- Turning shell of an outer-rotor fan motor; joins rotor iron, shaft and wheel. z from the wheel's seat, towards the inlet.
- Wheel: bore 106.2, sheet 1.9, six M5 on a 120 circle from 21.5°; one M4 balance screw on the same circle, its hole drilled where the balancing machine asks, drawn at 126.5°.
- Rotor iron: 100 across, z −45 to 20. Its cast end rings reach z −58 and 47; the upper has twelve flutes, 30° apart from 21.5°.
- Shaft: 15.005, knurl 15.2 over the crests, collar face at z 22; tip 11.8 across, ending at z 53.5.
- Fixed parts inside: end turns, radius 23.5 to 33.5, up to z 37; bearing tube up to z 20; a lip, outside radius 49.8 at z −71.5 and 49.4 at z −59.5. The lip stands on a fixed floor at z −71.5, which runs on under the skirt; 2 stays free between them.
- 1,590 rpm; 4 Nm; 54 N towards the inlet.
- Damp air, any attitude; condensate must get out.
- 20,000 a year.

Casting the shell round the rotor iron saves a fit and gives full contact for heat and torque, so this is an A380 die casting with iron and end rings in the die. The wall over the iron is 2.4 to 4 mm. Metal round the twelve balancing holes fills the upper ring's flutes and keys it.

The shaft bore, 14.98, and the 106 spigot with its seat are cut in one chucking, so the wheel runs true to the shaft. The flange is 6 thick; lugs 10 deep give the M5 holes two diameters of thread.

Six webs tie the hub to the wall. Their lower edge is at z 40.5 above the end turns, 3.5 clear, and drops to z 24 inside them. The skirt reaches z −69.5 and overlaps the fixed lip by 10 with a gap of about 0.7. Six 2.5 mm holes under the end drain it when the inlet is down.

CAD program (FreeCAD, mm):

```python
"""Rotor bell."""

import math
import FreeCAD as App
import Part
from FreeCAD import Vector

SCREWS = 6
SCREW_CIRCLE = 120
SCREW_ANGLE = 21.5
TRIM_ANGLE = SCREW_ANGLE + 105  # the balance screw; its angle differs from fan to fan
SPIGOT_D, SPIGOT_H = 106, 4
SHOULDER_R, SHOULDER_Z, CROWN_R, CROWN_Z = 52, 38, 42, 56
FIELD_R, FIELD_Z, PAD_R, PAD_SIZE = 32.5, 54.5, 29, (5.5, 16)
SPOKES, SPOKE_W, SPOKE_Z = 12, 3, 57
RING_R, RECESS_R, RECESS_Z = 14.3, 9.7, 53.5
DIE_INSERTS, DIE_INSERT_R, DIE_INSERT_H = (9.5, 3.5), 26.5, 0.6
FIN = [(37, 42, 51.8, 2.6), (46, 41, 51.2, 2), (54, 40, 43.5, 1.5)]  # z, inner radius, outer radius, width
BALANCE_R, BALANCE_D, BALANCE_DEPTH = 48, 4.2, 7
NOTCH_L, NOTCH_W, NOTCH_R, NOTCH_DRAFT = 15, 14, 3.3, 7
FLANGE_R, FLANGE_T, LUG_SIZE, LUG_H = 66, 6, (14.5, 10), 10
CEILING_Z, CORE_TOP_Z, SKIRT_R, SKIRT_GAP = 50.5, 20, 50.5, 2
HUB_R, HUB_Z, HUB_BORE, HUB_BORE_Z, HUB_DRILL = 13, 22, 14.98, 49, 14.5
HUB_WEBS, HUB_WEB_T, WEB_STEPS = 6, 4, [(CROWN_R - 3, 40.5), (20.5, 24)]  # outer radius and lower edge
TIP_HOLE = 12
DRAIN_D, DRAIN_R, DRAIN_DEPTH = 2.5, 44, 10  # condensate drains, one between each two webs
STOCK, LEAD_IN = 0.5, 0.5  # on cast faces that are machined, and at the mouths of their seats
DRILL_POINT = math.tan(math.radians(90 - 118 / 2))
STACK = 65
STATOR_D = 76
AIR_GAP = 0.35
ROTOR_D = 100
ROTOR_BORE = STATOR_D + 2 * AIR_GAP
BORE_STOCK = 0.4
MANDREL_R, MANDREL_TAPER = ROTOR_BORE / 2 - BORE_STOCK, 1  # the pin on which the core stands in both dies
END_RING_R, END_RING_H, CROWN_RING_Z = (38.6, 46.6), 13, 47  # the upper ring's top, as a level in the bell
FLOOR_Z = 36
FLOOR_T = 3.5
STACK_Z = 66
SEAT_LEVEL = STACK_Z + STACK - CORE_TOP_Z
SKIRT_Z = FLOOR_Z + FLOOR_T + SKIRT_GAP - SEAT_LEVEL  # in the bell


def polar(r, angle, z=0):
    return App.Rotation(Vector(0, 0, 1), angle).multVec(Vector(r, 0, z))


def around(shape, radius, count, start):
    """Copies of a shape, moved out along x and spread evenly about the z axis."""
    moved = shape.translated(Vector(radius, 0, 0))
    return [moved.rotated(Vector(), Vector(0, 0, 1), start + 360 / count * i) for i in range(count)]


def outline(corners):
    """A closed wire through corners (x, y), or (x, y, radius) where they are rounded."""
    stops = []
    for i, corner in enumerate(corners):
        point = Vector(corner[0], corner[1], 0)
        if len(corner) == 2:
            stops.append([point])
            continue
        radius = corner[2]
        following = corners[(i + 1) % len(corners)]
        back = Vector(corners[i - 1][0], corners[i - 1][1], 0) - point
        ahead = Vector(following[0], following[1], 0) - point
        back.normalize()
        ahead.normalize()
        middle = back + ahead
        middle.normalize()
        half = back.getAngle(ahead) / 2
        reach = radius / math.tan(half)
        stops.append([point + back * reach, point + middle * (radius / math.sin(half) - radius), point + ahead * reach])
    edges = []
    for i, stop in enumerate(stops):
        edges.append(Part.LineSegment(stops[i - 1][-1], stop[0]).toShape())
        if len(stop) == 3:
            edges.append(Part.Arc(*stop).toShape())
    return Part.Wire(edges)


def rectangle(length, width, radius=0):
    x, y = length / 2, width / 2
    corners = [(-x, -y), (x, -y), (x, y), (-x, y)]
    return outline([c + (radius,) for c in corners] if radius else corners)


def slot(length, width):
    r = width / 2
    x = length / 2 - r
    return Part.Wire([
        Part.LineSegment(Vector(-x, -r, 0), Vector(x, -r, 0)).toShape(),
        Part.Arc(Vector(x, -r, 0), Vector(x + r, 0, 0), Vector(x, r, 0)).toShape(),
        Part.LineSegment(Vector(x, r, 0), Vector(-x, r, 0)).toShape(),
        Part.Arc(Vector(-x, r, 0), Vector(-x - r, 0, 0), Vector(-x, -r, 0)).toShape(),
    ])


def tapered(profile, z, height, taper):
    """A drafted prism; profile(grown) gives its wire, offset outwards by grown."""
    grown = -abs(height) * math.tan(math.radians(taper))
    foot = profile(0).translated(Vector(0, 0, z))
    head = profile(grown).translated(Vector(0, 0, z + height))
    return Part.makeLoft([foot, head], True, True)


def turned(corners):
    """A solid of revolution from corners (r, z), or (r, z, radius) where they are rounded."""
    section = outline(corners).rotated(Vector(), Vector(1, 0, 0), 90)
    return Part.Face(section).revolve(Vector(), Vector(0, 0, 1), 360)


def balance_notch(grown=0):
    """The flat round a balancing hole, open towards the rim."""
    half = math.atan2(NOTCH_W / 2, NOTCH_L)
    tip = BALANCE_R - NOTCH_L / 2 - 0.5 - grown / math.sin(half)
    rim = BALANCE_R + NOTCH_L / 2 - 0.5 + grown
    side = (rim - tip) * math.tan(half)
    return outline([(tip, 0, NOTCH_R + grown), (rim, -side), (rim, side)])


def mandrel_r(z):
    return MANDREL_R - (z - CORE_TOP_Z) * math.tan(math.radians(MANDREL_TAPER))


def hub_web():
    """A web from the hub to the wall, deepest inside the end turns."""
    draft = math.tan(math.radians(1.7))
    (wall, wall_foot), (step, foot) = WEB_STEPS
    root, top = HUB_R - 2, HUB_WEB_T / 2
    bottom = top - (CEILING_Z - foot) * draft
    section = [(-top, CEILING_Z), (top, CEILING_Z), (bottom, foot), (-bottom, foot), (-top, CEILING_Z)]
    side = [
        (root, CEILING_Z),
        (wall, CEILING_Z),
        (wall, wall_foot),
        (step - (CEILING_Z - wall_foot) * draft, wall_foot),
        (step - (CEILING_Z - foot) * draft, foot),
        (root, foot),
        (root, CEILING_Z),
    ]
    beam = Part.Face(Part.makePolygon([Vector(root, y, z) for y, z in section])).extrude(Vector(wall - root, 0, 0))
    plate = Part.Face(Part.makePolygon([Vector(x, -HUB_WEB_T, z) for x, z in side])).extrude(Vector(0, 2 * HUB_WEB_T, 0))
    return beam.common(plate)


def bell_room():
    core_foot = CORE_TOP_Z - STACK
    hub = [(0, HUB_BORE_Z), (HUB_DRILL / 2 - 0.9, HUB_BORE_Z), (HUB_DRILL / 2 - 0.1, HUB_Z - STOCK), (HUB_R, HUB_Z - STOCK), (HUB_R + 1, CEILING_Z, 1.5)]
    wall = [(mandrel_r(CEILING_Z), CEILING_Z, 2), (MANDREL_R, CORE_TOP_Z), (MANDREL_R, core_foot), (END_RING_R[0] + 2, core_foot)]
    skirt = [(END_RING_R[0] + 2, core_foot - END_RING_H), (SKIRT_R - 0.5, core_foot - END_RING_H, 1), (SKIRT_R, SKIRT_Z), (0, SKIRT_Z)]
    room = turned(hub + wall + skirt)
    room = room.cut(around(hub_web(), 0, HUB_WEBS, SCREW_ANGLE + 180 / SPOKES))
    roots = [e for e in room.Edges if isinstance(e.Curve, Part.Line) and abs(e.CenterOfMass.z - CEILING_Z) < 1e-4]
    return room.makeFillet(0.8, roots)


def shoulder_fin():
    sections = [slot(outer - inner, width).translated(Vector((inner + outer) / 2, 0, z)) for z, inner, outer, width in FIN]
    return Part.makeLoft(sections, True, True)


def bell_casting():
    """The bell as it leaves the die, with core and cage in it."""
    spigot, between = SPIGOT_D / 2, SCREW_ANGLE + 180 / SPOKES
    flange = [(0, SKIRT_Z), (spigot, SKIRT_Z), (spigot + 1, -FLANGE_T, 0.8), (FLANGE_R + STOCK, -FLANGE_T), (FLANGE_R + 0.3, STOCK), (spigot + 0.4, STOCK, 0.8)]
    side = [(spigot + 0.3, SPIGOT_H - 1), (spigot - 0.2, SPIGOT_H), (SHOULDER_R, SHOULDER_Z - 0.5, 0.6), (SHOULDER_R - 1.2, SHOULDER_Z + 0.5), (CROWN_R + 5.5, CROWN_Z - 8, 25)]
    end = [(CROWN_R, CROWN_Z, 0.8), (FIELD_R, CROWN_Z), (FIELD_R - 1.5, FIELD_Z), (RING_R + 0.8, FIELD_Z), (RING_R, SPOKE_Z), (RING_R - 1.3, SPOKE_Z), (RECESS_R, RECESS_Z, 1), (0, RECESS_Z)]
    bell = turned(flange + side + end)

    # three pads to chuck against
    pad = tapered(lambda g: rectangle(PAD_SIZE[0] + 2 * g, PAD_SIZE[1] + 2 * g), FIELD_Z, CROWN_Z - FIELD_Z, 10)
    bell = bell.fuse(around(pad, PAD_R + 2.5, 3, SCREW_ANGLE + 360 / SPOKES)).removeSplitter()

    # ribs on the end face
    rib = tapered(lambda g: rectangle(FIELD_R - RING_R + 2 + 2 * g, SPOKE_W + 2 * g, 1 + g), FIELD_Z, SPOKE_Z - FIELD_Z, 15)
    bell = bell.fuse(around(rib, (RING_R + FIELD_R) / 2, SPOKES, between)).removeSplitter()

    # bosses that the die's inserts leave
    bosses = [
        Part.makeCone(diameter / 2, diameter / 2 - 0.2, DIE_INSERT_H, polar(DIE_INSERT_R, angle, FIELD_Z))
        for diameter, angle in zip(DIE_INSERTS, (SCREW_ANGLE, SCREW_ANGLE + 180))
    ]
    bell = bell.fuse(bosses).removeSplitter()

    # lugs for the wheel screws
    lug = tapered(lambda g: slot(LUG_SIZE[0] + 2 * g, LUG_SIZE[1] + 2 * g), -FLANGE_T, FLANGE_T - LUG_H, 3)
    bell = bell.fuse(around(lug, SCREW_CIRCLE / 2 - 2, SCREWS, SCREW_ANGLE)).removeSplitter()

    bell = bell.fuse(around(shoulder_fin(), 0, SPOKES, between)).removeSplitter()

    notch = tapered(balance_notch, SHOULDER_Z, SPOKE_Z - SHOULDER_Z, -NOTCH_DRAFT)
    bell = bell.cut(around(notch, 0, SPOKES, SCREW_ANGLE))
    hole = Part.makeCone(BALANCE_D / 2 - 0.45, BALANCE_D / 2, BALANCE_DEPTH, Vector(0, 0, SHOULDER_Z - BALANCE_DEPTH))
    bell = bell.cut(around(hole, BALANCE_R, SPOKES, SCREW_ANGLE))

    # cored leads for the drill
    lead = Part.makeCone(1.5, 1.95, LUG_H - 1, Vector(0, 0, STOCK - LUG_H + 1))
    bell = bell.cut(around(lead, SCREW_CIRCLE / 2, SCREWS, SCREW_ANGLE))
    return bell.cut(bell_room())


CORE_PLACE = Vector(0, 0, CORE_TOP_Z - STACK)


def end_rings():
    """The upper ring fills the bell's shoulder, and the bosses of the balancing holes key into its flutes."""
    inner, outer = END_RING_R
    lower = turned([(inner, 0), (inner + 0.6, -END_RING_H), (outer - 0.3, -END_RING_H), (outer, 0)])
    upper = turned([(MANDREL_R, CORE_TOP_Z), (outer, CORE_TOP_Z), (outer - 0.6, SHOULDER_Z, 5), (CROWN_R, CROWN_RING_Z, 1), (mandrel_r(CROWN_RING_Z), CROWN_RING_Z)])
    flute = tapered(lambda g: balance_notch(1.8 + g), SHOULDER_Z - BALANCE_DEPTH - 2, CROWN_Z - SHOULDER_Z + BALANCE_DEPTH, -NOTCH_DRAFT)
    upper = upper.cut(around(flute, 0, SPOKES, SCREW_ANGLE))
    return [lower.translated(CORE_PLACE), upper]


def rotor_pack():
    """The room that core and cage take in the bell's die."""
    core = make_ring(ROTOR_D, 2 * MANDREL_R, STACK).translated(CORE_PLACE)
    return core.fuse(end_rings()).removeSplitter()


def make_ring(outer, bore, height):
    return Part.makeCylinder(outer / 2, height).cut(Part.makeCylinder(bore / 2, height))


def through_hole(diameter, place):
    return Part.makeCylinder(diameter / 2, 2 * (SPOKE_Z - SKIRT_Z), place - Vector(0, 0, SPOKE_Z - SKIRT_Z))


seat, drill = HUB_BORE / 2, HUB_DRILL / 2
nose = [(0, HUB_Z - STOCK), (HUB_R + 1, HUB_Z - STOCK), (HUB_R + 1, HUB_Z), (seat + LEAD_IN, HUB_Z)]
hub = [(seat, HUB_Z + LEAD_IN * DRILL_POINT), (seat, HUB_BORE_Z), (drill, HUB_BORE_Z), (drill, HUB_BORE_Z + 0.5), (0, HUB_BORE_Z + 0.5)]

bell = bell_casting().common(through_hole(2 * FLANGE_R, Vector()))
bell = bell.cut(make_ring(2 * FLANGE_R + 2, SPIGOT_D, SPIGOT_H))  # wheel seat and spigot
bell = bell.cut(rotor_pack())
bell = bell.cut(turned(nose + hub))
bell = bell.cut(through_hole(TIP_HOLE, Vector()))
bell = bell.cut(around(through_hole(5, Vector()), SCREW_CIRCLE / 2, SCREWS, SCREW_ANGLE))  # M5
bell = bell.cut(through_hole(4, polar(SCREW_CIRCLE / 2, TRIM_ANGLE)))  # M4
drains = []
for i in range(HUB_WEBS):
    angle = SCREW_ANGLE + 360 / HUB_WEBS * (i + 0.5)
    drains.append(Part.makeCylinder(DRAIN_D / 2, DRAIN_DEPTH, polar(DRAIN_R, angle, CEILING_Z - DRAIN_D / 2 - 0.2), polar(-1, angle)))
bell = bell.cut(drains)

result = bell.removeSplitter()
Part.show(result)
```
